Please design the rotor that moves the water through a pool cleaning robot. Target: at least 14 m³/h, upward, against the small resistance of a filter.

The motor stands below with its shaft up. It runs at 2,800 rpm, anticlockwise seen from above, and gives 0.28 N m, 0.4 N m at peak. All heights are from the shaft's end. The last 17.5 mm of the shaft are 6 mm thick with a flat 2.5 mm from the axis; below that it widens to 8 mm over a 3 mm cone. The end has an M3 thread 8 mm deep. A fixed tube with a 66 mm bore surrounds the rotor from 19 mm below the shaft's end to 11 mm above. Nothing else lies in line with the bore within 35 mm below or 45 mm above the end.

The water is chlorinated and carries fine sand. We build 40,000 a year, so the moulding tool should stay simple.

Low resistance and a large flow call for a propeller. At 64 mm across it clears the tube by at least 1 mm all round. A 48 mm pitch at 46.7 turns a second, through 30.8 cm² between hub and tip, gives 25 m³/h without slip, so 14 leaves room for losses.

There are three blades, each sweeping 90 degrees. Together they cover 270 degrees and never overlap seen along the axis, so two mould halves can part along the blades without slides across them. Under each blade the hub is drafted the other way for the same reason. The blades thin from 3.1 mm at the hub to 1.8 mm at the tip, measured along the axis.

PP-GF30 stands chlorine and keeps the blades stiff. The D-shaped bore takes the torque on the shaft's flat. The hub's 2.5 mm roof bears on the shaft's end under an M3 screw.

The model, in CadQuery:

```python
"""Impeller. A left-handed propeller on the shaft's flat; origin under the hub."""

import math
import cadquery as cq

WALL = 2.5
DRAFT = 1
SMALL_CLEAR = 3.4
IMPELLER = 64
IMPELLER_HUB = 13
IMPELLER_SHAFT = 6
IMPELLER_SEAT = 17
IMPELLER_BLADES, IMPELLER_PITCH, IMPELLER_SWEEP = 3, 48, 90


def lean(height, draft=DRAFT):
    return abs(height) * math.tan(math.radians(draft))


def polar(radius, degrees, z=0):
    return cq.Vector(radius * math.cos(math.radians(degrees)), radius * math.sin(math.radians(degrees)), z)


def around(body, count, start=0):
    return [body.rotate((0, 0, 0), (0, 0, 1), start + 360 * k / count) for k in range(count)]


def blade_rise(degrees):
    return 4 + IMPELLER_PITCH * degrees / 360


def helical(section, start, end):
    """A radial section (radius, z) carried up the impeller's helix."""
    angles = [start + (end - start) * k / 6 for k in range(7)]
    wires = [cq.Wire.makePolygon([polar(r, -a, z + blade_rise(a)) for r, z in section], close=True) for a in angles]
    return cq.Workplane(obj=cq.Solid.makeLoft(wires))


def d_bore(d, flat, height):
    half = math.sqrt((d / 2) ** 2 - flat**2)
    return (
        cq.Workplane("XY")
        .moveTo(-half, -flat)
        .threePointArc((0, d / 2), (half, -flat))
        .close()
        .extrude(height)
    )


hub, tip = IMPELLER_HUB / 2, IMPELLER / 2
impeller = (
    cq.Workplane("XZ")
    .polyline([(0, 0), (hub + 0.3, 0), (hub, IMPELLER_SEAT + WALL), (0, IMPELLER_SEAT + WALL)])
    .close()
    .revolve(360, (0, 0, 0), (0, 1, 0))
    .faces(">Z")
    .edges()
    .fillet(2)
)

# under each blade the hub is drafted the other way
core_radius, core_height = (IMPELLER_HUB - 1.2) / 2, IMPELLER_SEAT + 2
core = cq.Solid.makeCone(core_radius, core_radius + lean(core_height), core_height, cq.Vector(0, 0, -1))
relief = helical([(hub - 2, -25), (hub + 2, -25), (hub + 2, 0), (hub - 2, 0)], 0, IMPELLER_SWEEP).cut(
    cq.Workplane(obj=core)
)
for cutter in around(relief, IMPELLER_BLADES):
    impeller = impeller.cut(cutter)

blade = helical([(hub - 1, -1.6), (tip, -0.9), (tip, 0.9), (hub - 1, 1.6)], 0, IMPELLER_SWEEP)
for body in around(blade, IMPELLER_BLADES):
    impeller = impeller.union(body)

impeller = impeller.cut(d_bore(IMPELLER_SHAFT + 0.06, 2.53, IMPELLER_SEAT))
impeller = impeller.cut(cq.Workplane("XY", origin=(0, 0, IMPELLER_SEAT)).circle(SMALL_CLEAR / 2).extrude(WALL))

result = impeller
```
